A five-inch propeller is wanted for the two anticlockwise rotors of a racing quadcopter. Beginners will fly it into gates and grass.

- Thrust: 7 N at about 22,000 rpm, turning anticlockwise seen from above.
- It sits on a flat 13 mm motor top. A 5 mm shaft stands 12 mm above that face, its top 7.5 mm threaded M5.
- The clamping nut has an 8 mm hexagon and 6.8 mm of thread.
- Measured from the shaft's axis, the craft's side wall is 76 mm away and the next propeller's axis 147 mm. Tips must keep at least 10 mm from the wall and 15 mm from each other.
- It should be translucent, in a bright colour, so that it is found in grass.
- 6,000 a year, plus spares.

Thin blades that must bend before they break suggest unfilled nylon, dyed, which also fills fine edges in the mould. The radius is 62 mm, which leaves 14 mm to the wall and 23 mm to the next tip.

The hub is 13 mm across, like its seat, and 6.5 mm thick, so 5.5 mm of shaft is left for the nut. Its bore is 5.1 mm. The mould is gated through a diaphragm in the bore, drilled out afterwards, so all three blades fill alike.

The blades are cambered, with a round nose and a 0.5 mm trailing edge. Chord peaks at 18 mm at 24 mm radius. Thickness falls from 3.7 mm near the hub to 1.1 mm outboard, because pull and bending both grow toward the root. Each blade's mass lies nearly level with its root, so spinning mostly pulls it straight. Root stress is estimated at 20 MPa at 22,000 rpm and needs a spin test.

The part in CadQuery (millimetres):

```python
"""Propeller CCW."""

import math
import cadquery as cq

DRAFT = 0.6
LEAD_IN = 0.3
HUB_D, HUB_H, HUB_BORE, HUB_WAIST, BLADES = 13, 6.5, 5.1, 1, 3
BLADE = [(3.5, 4.8, 4.2, -4.8, 3.4, 3.9), (6.5, 5.2, 4.7, -5.5, 3.2, 3.7), (9, 5.6, 5.6, -6.3, 2.8, 3.3), (13, 6.3, 6.8, -7.7, 2.1, 2.6),
         (18, 7.0, 7.9, -9.0, 2.1, 2.0), (24, 7.7, 8.6, -9.1, 2.3, 1.6), (31, 8.7, 8.7, -7.7, 2.8, 1.4), (38, 9.5, 8.4, -6.0, 3.3, 1.2),
         (45, 9.9, 8.0, -4.4, 3.8, 1.1), (51, 9.7, 7.4, -3.0, 4.2, 1.1), (55.5, 8.6, 6.9, -2.1, 4.5, 1.1), (58.5, 6.7, 6.3, -1.6, 4.8, 1.1),
         (60.6, 4.0, 5.8, -1.3, 5.0, 1.0), (62, 0.9, 5.4, -1.2, 5.1, 0.8)]
CAMBER, TRAILING_EDGE = 0.04, 0.5  # the least land that a mould leaves


def tan(degrees):
    return math.tan(math.radians(degrees))


def turned(profile):
    """A solid of revolution about z through (radius, height) points."""
    return cq.Workplane("XZ").polyline(profile).close().revolve(360, (0, 0), (0, 1))


def blade_line(row, share):
    """A point of a blade's mean line, from its trailing edge (0) to its leading edge (1), as across and up."""
    _, lead_y, lead_z, trail_y, trail_z, _ = row
    chord = lead_y - trail_y
    return trail_y + share * chord, trail_z + share * (lead_z - trail_z) + 4 * CAMBER * chord * share * (1 - share)


def aerofoil(row):
    """From the trailing edge along the face, round the nose and along the back; thickest a third of the chord from the nose."""
    points = []
    for step in range(-6, 7):
        way = step / 6
        across, up = blade_line(row, 1 - way ** 2)
        points.append((across, up + way * (TRAILING_EDGE / 2 + 1.3 * (row[-1] - 0.6 * TRAILING_EDGE) * (1 - way ** 2))))
    return points


def propeller():
    sections = []
    for row in BLADE:
        points = aerofoil(row)
        section = cq.Workplane("YZ", origin=(row[0], 0, 0)).spline(points, parameters=list(range(len(points)))).close()
        sections.append(section.val())
    blade = cq.Workplane(obj=cq.Solid.makeLoft(sections))

    prop = turned([(HUB_BORE / 2 + LEAD_IN, 0), (HUB_D / 2 - HUB_WAIST * tan(DRAFT), 0), (HUB_D / 2, HUB_WAIST),
                   (HUB_D / 2 - (HUB_H - HUB_WAIST) * tan(DRAFT), HUB_H), (HUB_BORE / 2, HUB_H), (HUB_BORE / 2, LEAD_IN)])
    for i in range(BLADES):
        prop = prop.union(blade.rotate((0, 0, 0), (0, 0, 1), i * 360 / BLADES))
    return prop


result = propeller()
```
